The front cover of an upright cleaning robot follows a given styled surface, from 279 mm above the floor up to a glossy visor that begins at 845 mm. It ends at each side in an upright joint with the side panel, 1.6 mm wide. A camera housing is bonded in behind an opening from 582 to 757 mm high, and the visor is bonded in above. M5 screws enter a steel floor plate from below, at 283 mm height, 75 and 205 mm either side of the middle. M4 screws enter the steel frame from each side at 331, 619 and 907 mm, and hold the side panels too. The screws clamp steel sleeves, 8 mm thick below and 7 at the sides. The frame is welded, rooms are at 5 to 40 °C, and 3,000 are made a year.

A large curved skin with ten fixing points, 3,000 times a year, repays an injection mould. I use ABS, 3.5 mm thick and painted. The tool opens forward, so the visor and camera openings are formed by its two halves.

The screws meet the shell in tapered lugs, 2.6 mm thick at their eyes, that grow from the inside of the wall. Their eyes lie across the tool's opening and need slides.

Plastic and welded steel will not agree, so only some eyes are snug. The four below are 8.4 mm fore and aft on 8 mm sleeves, and set how far forward the shell's foot stands. The top pair at the sides is 7.4 mm fore and aft but 13 mm high, on 7 mm sleeves, and stops it leaning. The other four are 13 mm. From the floor plate to the top screws, 20 K moves the ABS by about 0.9 mm against the steel, and the side eyes allow 3 mm up and down.

The part in CadQuery (millimetres):

```python
"""Front shell."""

import math
import cadquery as cq

SIDES = (1, -1)  # left, right
WALL = 3.5
SEAM = 1.6
LUG = 2.8
SLOPE = 10  # degrees: the collar, which tops the robot's body, and the lid on it rise toward the rear
BELT_Z, TOP_Z = 983, 1009  # top of the silver panels and of the collar, over y = 0
BODY_Z, BAND_Z = 279, 312  # lower edge of the body, and top of its chamfer
FRONT_BOW, REAR_BOW = 950, 2000
BODY = [(BODY_Z - 9, 0, -394, 276, 237, 0, 4000, 127, 112),
        (BAND_Z, 0, -402, 284, 245, 0, 4000, 135, 120),
        (600, 4.5, -391, 281, 280, 30, 1950, 135, 120),
        (880, 9, -382, 278, 304, 55, 1350, 135, 120),
        (935, 9.6, -380, 276, 298, 55, 1320, 135, 120),
        (BELT_Z, SLOPE, -378, 269, 274, 50, 1350, 135, 120),
        (TOP_Z + 8, SLOPE, -371, 254, 254, 42, 1550, 135, 120)]
FRONT_SEAM = [(-315, 240), (-303, 1000)]  # y, z
VISOR = [(163, 845, 52), (192, 922, 16)]  # x, z, radius: lower and upper corner of the cut in the front shell
VISOR_END = -232
RECESS = [(106, 585, 28), (85, 754, 29)]
FRONT_WELLS = [(-292, 331, 244), (-290, 619, 219), (-286, 907, 196)]  # y, z, x of the frame under the screw
SILL_SCREWS = [(s * x, y) for s in SIDES for x, y in ((75, -372), (205, -338))]
SNUG_EYE = 7.4
LUG_EYE = 13
SILL_EYE = (8.4, 11)
SHEET = 3
FLOOR_Z = 286

SIDE_LUGS = [(cq.Plane((s * x, y, z), (0, -1, 0), (s, 0, 0)), (wide, LUG_EYE))
             for s in SIDES for (y, z, x), wide in zip(FRONT_WELLS, (LUG_EYE, LUG_EYE, SNUG_EYE))]
FRONT_LUGS = [*SIDE_LUGS, *((cq.Plane((x, y, FLOOR_Z - SHEET), (0, -1, 0), (0, 0, -1)), SILL_EYE)
                            for x, y in SILL_SCREWS)]  # the sill locates the front shell


def rounded(workplane, corners):
    """A polygon of (u, v) or (u, v, radius) corners on a workplane."""
    spots = [cq.Vector(c[0], c[1]) for c in corners]
    turns = []
    for k, corner in enumerate(corners):
        tip = spots[k]
        if len(corner) < 3:
            turns.append((tip,))
            continue
        a = (tip - spots[k - 1]).normalized()
        b = (spots[(k + 1) % len(spots)] - tip).normalized()
        radius = corner[2]
        half = math.acos(max(-1, min(1, a.dot(b)))) / 2
        lead = radius * math.tan(half)
        middle = tip + (b - a).normalized() * (radius * (1 / math.cos(half) - 1))
        turns.append((tip - a * lead, middle, tip + b * lead))
    start = turns[-1][-1]
    outline = workplane.moveTo(start.x, start.y)
    for first, *arc in turns:
        outline = outline.lineTo(first.x, first.y)
        if arc:
            outline = outline.threePointArc(*arc)
    return outline.close()


def both_sides(half):
    """The corners of an outline that is symmetric about u = 0."""
    return [*half, *((-c[0], *c[1:]) for c in reversed(half))]


def plan(row, inset=0.0):
    """Four bowed sides with round corners."""
    z, tilt, front, half, rear, widest, bow, nose, tail = row
    sides = [(cq.Vector(0, front + FRONT_BOW), FRONT_BOW), (cq.Vector(half - bow, widest), bow),
             (cq.Vector(0, rear - REAR_BOW), REAR_BOW), (cq.Vector(bow - half, widest), bow)]
    corners = []
    for (a, ra), (b, rb), r in zip(sides, sides[1:] + sides[:1], (nose, tail, tail, nose)):
        span, way = (b - a).Length, (b - a).normalized()
        along = ((ra - r) ** 2 - (rb - r) ** 2 + span ** 2) / (2 * span)
        across = math.sqrt((ra - r) ** 2 - along ** 2)
        centre = min((a + way * along + cq.Vector(-way.y, way.x) * (s * across) for s in SIDES),
                     key=lambda p: p.Length)
        u, v = (centre - a).normalized(), (centre - b).normalized()
        corners.append([centre + w * (r - inset) for w in (u, (u + v).normalized(), v)])
    lean = math.radians(tilt)
    level = cq.Plane((0, 0, z), (1, 0, 0), (0, -math.sin(lean), math.cos(lean)))
    first = corners[-1][2]
    outline = cq.Workplane(level).moveTo(first.x, first.y)
    for k, (centre, radius) in enumerate(sides):
        start, end = corners[k - 1][2], corners[k][0]
        middle = centre + ((start + end) * 0.5 - centre).normalized() * (radius - inset)
        outline = outline.threePointArc(middle, end).threePointArc(*corners[k][1:])
    return outline.close().val()


def hull(inset=0.0):
    """The upper body: chamfer, flank, shoulder and collar."""
    wires = [plan(row, inset) for row in BODY]
    creases = (0, 1, 3, 5, 6)
    faces = [cq.Face.makeFromWires(wires[0]), cq.Face.makeFromWires(wires[-1])]
    for a, b in zip(creases, creases[1:]):
        loft = cq.Solid.makeLoft(wires[a:b + 1], b - a == 1)
        faces += [f for f in loft.Faces() if f.geomType() != "PLANE"]
    return cq.Solid.makeSolid(cq.Shell.makeShell(faces))


def cover_lug(seat):
    """A drafted lug under a screw, long enough to run into the wall."""
    blade = rounded(cq.Workplane(seat).workplane(offset=-2),
                    [(80, -20), (-13, -12, 8), (-13, 12, 8), (80, 20)]).extrude(LUG + 4)
    side = cq.Plane(seat.toWorldCoords((0, 30)), seat.xDir, seat.yDir * -1)
    draft = (
        cq.Workplane(side)
        .polyline([(81, -0.66), (-14, 0.24), (-14, LUG - 0.22), (81, LUG + 0.68)])
        .close()
        .extrude(60)
    )
    return blade.intersect(draft)


def lug_eye(seat, size, reach=LUG + 1):
    wide, tall = size
    eye = cq.Workplane(seat)
    eye = eye.slot2D(tall, wide, 90) if tall > wide else eye.circle(wide / 2)
    return eye.extrude(reach)


ahead_of_seam = (
    cq.Workplane("YZ")
    .polyline([(-500, FRONT_SEAM[0][1]), *((y - SEAM / 2, z) for y, z in FRONT_SEAM), (-500, FRONT_SEAM[1][1])])
    .close()
    .extrude(400, both=True)
)
visor_cut = rounded(
    cq.Workplane("XZ", origin=(0, -450, 0)),
    both_sides([*VISOR, (300, VISOR[1][1] + 45), (300, 1100)]),
).extrude(-(450 + VISOR_END))
recess = rounded(cq.Workplane("XZ", origin=(0, -420, 0)), both_sides(RECESS)).offset2D(3.3).extrude(-100)
below = cq.Workplane("XY", origin=(0, 0, BODY_Z)).rect(1000, 1200).extrude(-100)

shell = cq.Workplane(obj=hull()).intersect(ahead_of_seam).cut(hull(WALL))

lug_limit = hull(WALL / 3)
for seat, _ in FRONT_LUGS:
    shell = shell.union(cover_lug(seat).intersect(lug_limit))
for seat, eye in FRONT_LUGS:
    shell = shell.cut(lug_eye(seat, eye))

result = shell.cut(below).cut(visor_cut).cut(recess)
```
